On a small robot's back this tray houses the electronics under a hinged cover; 2,000 a year, for dry rooms. With its floor's underside as z 0 and the chest's top row of holes as y 0, it is screwed on with M2 at x ±41.5, y -30 and -40, and at x ±8.5, y -52, where battery wires come through an 11 mm hole between them; inside, a 35 x 30 mm board with parts up to 4 mm deep underneath has M2 holes at x ±14.8, y -9.7 and -34.3. The lower end takes a rocker switch (cut-out 19.2 x 13 mm) and leg leads with plugs 6 x 3.2 mm, the right side a PC socket (cut-out 7.6 x 2.6 mm), and both sides a flat arm lead; the cover meets it at z 17, swings 60 degrees on M2.6 screws at y -3.5, z 13, and is held by two M2.6 screws near the lower end.

I make a tray 87 x 74 mm and 17 mm high with 1.8 mm walls, moulded in ABS, which is tough and takes self-forming screws. The inside corners along the floor have a radius of half the wall.

Posts lift the board to z 6.3, which leaves 4.5 mm under it. Pads 5.7 mm high on the floor hold the four outer screws from the chest. Two taller posts near the lower end reach up through the cover, so its short catch screws find their full thread.

The lead openings follow what must pass. The arm leads lie in gaps 2.6 mm high that are open to the seam, so they are laid in, not threaded. The leg leads go through an oval hole of 13 x 4.4 mm, which lets their plugs through one at a time.

The top wall is lowered to about z 10, because the cover's edge swings down there; it also stops the cover at 60 degrees. Three slides form the openings in the two sides and the lower end.

The part in CadQuery (millimetres):

```python
"""Backpack base."""

import math
import cadquery as cq

DRAFT = 0.5
PILOT_2 = 1.6
CLEAR_2 = 2.2
PILOT_26 = 2.1
CLEAR_26 = 2.8
HOLE_PITCH = 20
ROW = 10
PANEL_BOTTOM = -52
UNIT_X = 31.5  # midway between the two outer columns of holes on each side of the chest
HUB_SCREWS, HUB_BORE = [(-8.5, 0), (8.5, 0)], 11  # the screws stand on either side of the bore, which passes the battery wires
PACK_HALF, PACK_WAIST, PACK_TOP, PACK_SHOULDER, PACK_BOTTOM = 43.5, 34, 3, -43, -71
PACK_H = 17
PACK_WALL = 1.8
PACK_ROUND = PACK_WALL / 2  # inside corners along the floor
PACK_SCREWS = [(side * (UNIT_X + HOLE_PITCH / 2), -row * ROW) for side in (-1, 1) for row in (3, 4)]
PACK_CATCHES = [(side * 25.5, -61.3) for side in (-1, 1)]
PACK_CATCH_Z = PACK_H + 1.1
PACK_HINGE = (-3.5, 13)
PACK_SILL = 9.95
PACK_OPENINGS = 9  # height of the PC jack and the leg leads' hole above the floor's underside
PACK_GAP = (-20, 20, 2.6)  # side gaps for the arm leads, open to the seam: middle, length, height
PACK_HOLE = (-10, 13, 4.4)
SWITCH_AT, SWITCH_CUT = (10.5, 8.7), (19.2, 13)
CONTROL_L = 35
CONTROL_W = 30
CONTROL_AT = (0, -22)
CONTROL_Z = 6.3
CONTROL_HOLES = [(i * (CONTROL_L / 2 - 2.7), j * (CONTROL_W / 2 - 2.7)) for i in (-1, 1) for j in (-1, 1)]
JACK, JACK_AT = (14, 7.6, 2.6), -33  # the PC port in the backpack's right wall


def cored(points, d, z0, z1):
    """A deep hole on a tapered core pin that enters at z0; d holds at half depth."""
    mouth = d + abs(z1 - z0) * math.tan(math.radians(DRAFT))
    return cq.Workplane(origin=(0, 0, z0)).pushPoints(points).circle(mouth / 2).extrude(z1 - z0, taper=DRAFT)


def boss(points, d, z0, z1):
    return cq.Workplane(origin=(0, 0, z0)).pushPoints(points).circle(d / 2).extrude(z1 - z0, taper=DRAFT)


def block(x, y, z):
    """A box between the given (from, to) on each axis."""
    size = [abs(b - a) for a, b in (x, y, z)]
    return cq.Workplane().box(*size, centered=False).translate((min(x), min(y), min(z)))


def pack_outline(inset=0.0):
    x, waist = PACK_HALF - inset, PACK_WAIST - inset
    top, shoulder, bottom = PACK_TOP - inset, PACK_SHOULDER + inset * 0.4, PACK_BOTTOM + inset
    # the middle of the hollow arc between shoulder and waist
    radius = 36 + inset
    dx, dy = waist - x, bottom - shoulder
    chord = math.hypot(dx, dy)
    sag = radius - math.sqrt(radius**2 - (chord / 2) ** 2)
    mid_x = (x + waist) / 2 + sag * dy / chord
    mid_y = (shoulder + bottom) / 2 - sag * dx / chord
    return (
        cq.Sketch()
        .segment((-x, top), (x, top))
        .segment((x, top), (x, shoulder))
        .arc((x, shoulder), (mid_x, mid_y), (waist, bottom))
        .segment((waist, bottom), (-waist, bottom))
        .arc((-waist, bottom), (-mid_x, mid_y), (-x, shoulder))
        .segment((-x, shoulder), (-x, top))
        .assemble()
        .reset()
        .vertices()
        .fillet(3 - inset)
        .reset()
    )


def pack_gap(side):
    middle, length, height = PACK_GAP
    return block(
        (side * (PACK_HALF - PACK_WALL - 0.4), side * (PACK_HALF + 0.4)),
        (middle - length / 2, middle + length / 2),
        (PACK_H - height, PACK_H + 1),
    )


def hinge_hole(side):
    """The hinge screw's hole."""
    inner = PACK_HALF - PACK_WALL - 0.4
    return cq.Workplane("YZ", origin=(side * inner, *PACK_HINGE)).circle(CLEAR_26 / 2).extrude(side * 4)


def jack_seat():
    """The PC jack's seat."""
    return block(
        (PACK_HALF - PACK_WALL - 0.4, PACK_HALF + 1),
        (JACK_AT - JACK[1] / 2, JACK_AT + JACK[1] / 2),
        (PACK_OPENINGS, PACK_OPENINGS + JACK[2]),
    )


def pack_end_openings():
    (x, z), (length, height) = SWITCH_AT, SWITCH_CUT
    through = (PACK_BOTTOM - 1, PACK_BOTTOM + PACK_WALL + 0.8)
    switch = block((x - length / 2, x + length / 2), through, (z - height / 2, z + height / 2))
    oval = (
        cq.Workplane("XZ", origin=(PACK_HOLE[0], through[1], PACK_OPENINGS + PACK_HOLE[2] / 2))
        .slot2D(*PACK_HOLE[1:])
        .extrude(through[1] - through[0])
    )
    return [switch, oval]


def hinge_relief():
    """Room for the cover's top edge as it swings round the hinge screws."""
    (y, z), radius = PACK_HINGE, PACK_H - PACK_HINGE[1] - 0.1
    r = radius - 0.1
    return (
        cq.Workplane("YZ")
        .moveTo(y, z + r)
        .threePointArc((y + r * math.sqrt(0.5), z + r * math.sqrt(0.5)), (y + r, z))
        .lineTo(y + radius, PACK_SILL)
        .lineTo(PACK_TOP + 2, PACK_SILL)
        .lineTo(PACK_TOP + 2, PACK_H + 1)
        .lineTo(y, PACK_H + 1)
        .close()
        .extrude(PACK_HALF + 2, both=True)
    )


posts = [(CONTROL_AT[0] + x, CONTROL_AT[1] + y) for x, y in CONTROL_HOLES]

base = (
    cq.Workplane(origin=(0, 0, PACK_H))
    .placeSketch(pack_outline())
    .extrude(-PACK_H, taper=1)
    .faces(">Z")
    .edges()
    .chamfer(0.3)
)
room = (
    cq.Workplane(origin=(0, 0, PACK_H))
    .placeSketch(pack_outline(PACK_WALL))
    .extrude(PACK_WALL - PACK_H, taper=1)
    .faces("<Z")
    .edges()
    .fillet(PACK_ROUND)
)
base = base.cut(room)

pads = (
    cq.Sketch()
    .push([(x - math.copysign(0.45, x), y) for x, y in PACK_SCREWS])
    .rect(3.6, 4.2)
    .reset()
    .vertices()
    .fillet(0.8)
    .reset()
)
base = (
    base.union(cq.Workplane(origin=(0, 0, PACK_WALL)).placeSketch(pads).extrude(7.5 - PACK_WALL, taper=DRAFT))
    .union(boss(posts, 4.4, PACK_WALL, CONTROL_Z))
    .union(boss(PACK_CATCHES, 5.6, PACK_WALL, PACK_CATCH_Z - 0.1))  # they reach through the cover, so that the short screws go in with all their length
    .cut(cored(PACK_SCREWS, PILOT_2, 0, 6.3))
    .cut(cored(posts, PILOT_2, CONTROL_Z, 0.9))
    .cut(cored(PACK_CATCHES, PILOT_26, PACK_CATCH_Z, PACK_CATCH_Z - 5))
    .cut(cored(PACK_CATCHES, 2.8, 0, PACK_CATCH_Z - 6.5))
)
base = (
    base.copyWorkplane(cq.Workplane(origin=(0, 0, PACK_WALL)))
    .pushPoints([(0, PANEL_BOTTOM)])
    .cskHole(HUB_BORE, HUB_BORE + 2 * 0.6, 90)
    .pushPoints([(x, PANEL_BOTTOM + y) for x, y in HUB_SCREWS])
    .hole(CLEAR_2)
)
for side in (-1, 1):
    base = base.cut(hinge_hole(side)).cut(pack_gap(side))
for opening in [jack_seat(), *pack_end_openings(), hinge_relief()]:
    base = base.cut(opening)

result = base
```
